- A key turns this piece anticlockwise by 90° to draw in two latch arms of a wafer pod's door.
- Datum: cam axis and the top of its pivot boss, z 0, outward. Latched position; +y is up.
- Pivot boss: 10 mm across, on a floor at z −4.
- Arm pins: 4 mm, from z 0 to 3.2, at y ±27. They must move to y ±18, and may not drive the cam back. The arms lie above z 3.2.
- Key: T head for an upright slot 5.3 x 14 mm; cover's underside at z 14.3.
- Spring eye: 4.2 mm bore, from z 3.2 to 13.8, 18 mm from the axis, up and left at 45°.
- Floor pins for a click at both ends: 3 mm, tops at z −0.2, radius 26.1 mm, at 10°, 90°, 190° and 270° from +x.
- Torque: up to 1.7 N m; each arm resists with 30 N.
- No grease or metal. 100,000 a year, two per pod.

A quarter turn has to give 9 mm of travel to two arms at once, and then lock. A flat disc with two curved slots does this; it is injection moulded in conductive PC, 3 mm thick.

The slots are 4.2 mm wide and run from 27 to 18 mm radius. At the latched end they lie square to the arm's travel, so a push on the arm points at the axis and can't turn the cam.

The disc is 72 mm across, trimmed to 59 mm in width. The trimmed sides carry two detent fingers, cut free by slits and 23 mm long from root to nib. A floor pin lifts each nib by 1 mm as it passes, a strain of 3 × 3 × 1 / (2 × 23²) = 0.85 %.

A hub 14.1 mm high holds the key socket and ends 0.2 mm under the cover. A sleeve below runs on the pivot with 0.2 mm of play, and a tall peg takes the spring's eye.

The part in OpenSCAD (millimetres):

```openscad
// Cam. Each slot is an arc that ends square to the arm's travel when latched, so no push on the arm turns the cam.

$fn = 96;
eps = 0.01;

DRAFT = 0.7;
PIN_DRAFT = 0.55;
PLATE = 3;  // thickness of the disc, and of the door's floor below it
PLAY = 0.2;
FACE_Y = 165.5;
BACK_Y = 142;
DOOR_T = FACE_Y - BACK_Y;
KEY_SLOT = [5.3, 14];
KEY_TURN = 90;
COVER_T = 2.2;
COVER_Z = DOOR_T - COVER_T;
CAM_D = 72;
CAM_Z = 7;
PIVOT_D = 10;
CAM_OUT = 27;
CAM_IN = 18;
DETENT_X = 28;
DETENT_T = 3;
DETENT_Y = [-2.5, 20.5];
POST_D = 4;
CRANK = 18;
CRANK_AT = [-CRANK * cos(KEY_TURN / 2), CRANK * sin(KEY_TURN / 2)];
HALVES = [0, 180];

hub = COVER_Z - PLAY - CAM_Z;
nib = DETENT_Y[0];
root = DETENT_Y[1];
inner = DETENT_T / 2 - DETENT_X;
tip = nib - DETENT_T / 2 - 0.5;
sleeve = CAM_Z - PLATE - PLAY;

// The track leaves (0, CAM_OUT) along x and ends at (CAM_IN, 0).
track_r = (CAM_IN * CAM_IN + CAM_OUT * CAM_OUT) / (2 * CAM_OUT);
track_y = CAM_OUT - track_r;
track_end = atan2(-track_y, CAM_IN);

function arc(r, from, to, n = 96) =
    [for (i = [0:n]) let (a = from + (to - from) * i / n) r * [cos(a), sin(a)]];

// A round boss or core, d across at the base, thinning along z.
module peg(d, length, draft = DRAFT) {
    cylinder(h = length, r1 = d / 2, r2 = d / 2 - length * tan(draft));
}

// The same, as a rectangle with round corners.
module pad(w, h, r, length, draft = DRAFT) {
    hull()
        for (x = [-1, 1], y = [-1, 1])
            translate([x * (w / 2 - r), y * (h / 2 - r), 0])
                peg(2 * r, length, draft);
}

module track_slot(w) {
    translate([0, track_y]) {
        polygon(concat(
            arc(track_r + w / 2, 90, track_end),
            arc(track_r - w / 2, track_end, 90)
        ));
        for (a = [90, track_end])
            rotate(a) translate([track_r, 0]) circle(d = w);
    }
}

module outline() {
    difference() {
        intersection() {
            circle(d = CAM_D, $fn = 192);
            square([2 * DETENT_X + DETENT_T, CAM_D], center = true);
        }
        for (half = HALVES)
            rotate(half) {
                track_slot(POST_D + PLAY);
                // frees each detent finger
                polygon([
                    [inner, root], [inner + 1.5, root], [inner + 1.5, -CAM_D],
                    [-CAM_D, -CAM_D], [-CAM_D, tip], [inner, tip]
                ]);
            }
    }
}

difference() {
    union() {
        linear_extrude(PLATE) outline();
        for (half = HALVES)
            rotate(half)
                translate([-DETENT_X, nib, -PLATE])
                    cylinder(h = PLATE + eps, d = DETENT_T - 0.02);
        pad(KEY_SLOT[0] + 5, KEY_SLOT[1] + 5, 3, hub);
        translate(CRANK_AT) peg(POST_D + 0.05, hub, PIN_DRAFT);
        translate([0, 0, eps])
            mirror([0, 0, 1]) peg(PIVOT_D + 5, sleeve + eps);
    }
    translate([0, 0, PLATE])
        pad(KEY_SLOT[0], KEY_SLOT[1], 0.3, hub, -DRAFT);
    mirror([0, 0, 1]) peg(PIVOT_D + PLAY, sleeve + eps, -DRAFT);
}
```
